A tracked mower needs a fixed axle that carries a pair of wheels, one on each side of a narrow track frame. The frame is two 5 mm steel plates standing 34 mm apart, each with a 26.2 mm hole; all positions count from the middle between them. Each wheel turns on one sealed ball bearing, 20 × 47 × 14 mm, whose inner face lies 36 mm out, and the bearing must not wander under side load. On most axles a hub cap closes the wheel 54.6 mm out. A rock under one pair can load the axle with 3.5 kN, and at worst one wheel takes it all. Mud and water reach everything outside the caps. We need 5,000 a year.

The load is modest. With all of it on one wheel, 3.5 kN acts 21 mm outside the plate and bends the 26 mm body by 74 N m, or 43 MPa. S355 bar carries that and welds well, so the axle is turned from it and welded into both plates.

A 30 mm collar, 33.6 mm long, sits between the plates and fixes the axle sideways with 0.2 mm of play at each end. The body runs out to a shoulder at 36 mm, where the bearing stops. The seat is 19.98 mm, so the inner ring slides on by hand. A groove for a standard 20 mm circlip starts at 50 mm, right behind the bearing. The axle ends at 53.5 mm, just inside the cap.

Both ends are alike. The axle is powder coated with the frame, with caps masking the seats. The ends stay bright under these caps, so they are greased and waxed afterwards: where no hub cap closes the wheel, mud and water reach them.

CAD program (CadQuery, mm):

```python
"""Axle."""

import cadquery as cq

BEARING_6204 = (20, 28.6, 47, 14)
AXLE_FIT = -0.02
PLATE_GAP = 34
WHEEL_IN = 26
SEAT_FROM = 10
SEAT_TO = SEAT_FROM + BEARING_6204[3]
AXLE_COLLAR, AXLE_BODY, AXLE_HALF, AXLE_PLAY = 30, 26, 53.5, 0.4
CIRCLIP_20 = (19, 1.2, 1.3)
BLOCK_WIDTH = PLATE_GAP - AXLE_PLAY

AXLE_GROOVE = (WHEEL_IN + SEAT_TO, WHEEL_IN + SEAT_TO + CIRCLIP_20[2])


def axle_end():
    """From the middle to one end: collar between the plates, body, 6204 seat and DIN 471 groove."""
    collar, shoulder, (clip, end) = BLOCK_WIDTH / 2, WHEEL_IN + SEAT_FROM, AXLE_GROOVE
    seat, neck = (BEARING_6204[0] + AXLE_FIT) / 2, CIRCLIP_20[0] / 2
    return [
        (AXLE_COLLAR / 2, collar - 0.4),
        (AXLE_COLLAR / 2 - 0.4, collar),
        (AXLE_BODY / 2, collar),
        (AXLE_BODY / 2, shoulder - 0.5),
        (AXLE_BODY / 2 - 0.5, shoulder),
        (seat, shoulder),
        (seat, clip),
        (neck, clip),
        (neck, end),
        (seat, end),
        (seat, AXLE_HALF - 0.6),
        (seat - 0.6, AXLE_HALF),
        (0, AXLE_HALF),
    ]


AXLE_PROFILE = [(r, -z) for r, z in axle_end()[::-1]] + axle_end()

result = (
    cq.Workplane("XZ")
    .polyline(AXLE_PROFILE)
    .close()
    .revolve(360, (0, 0, 0), (0, 1, 0))
)
```
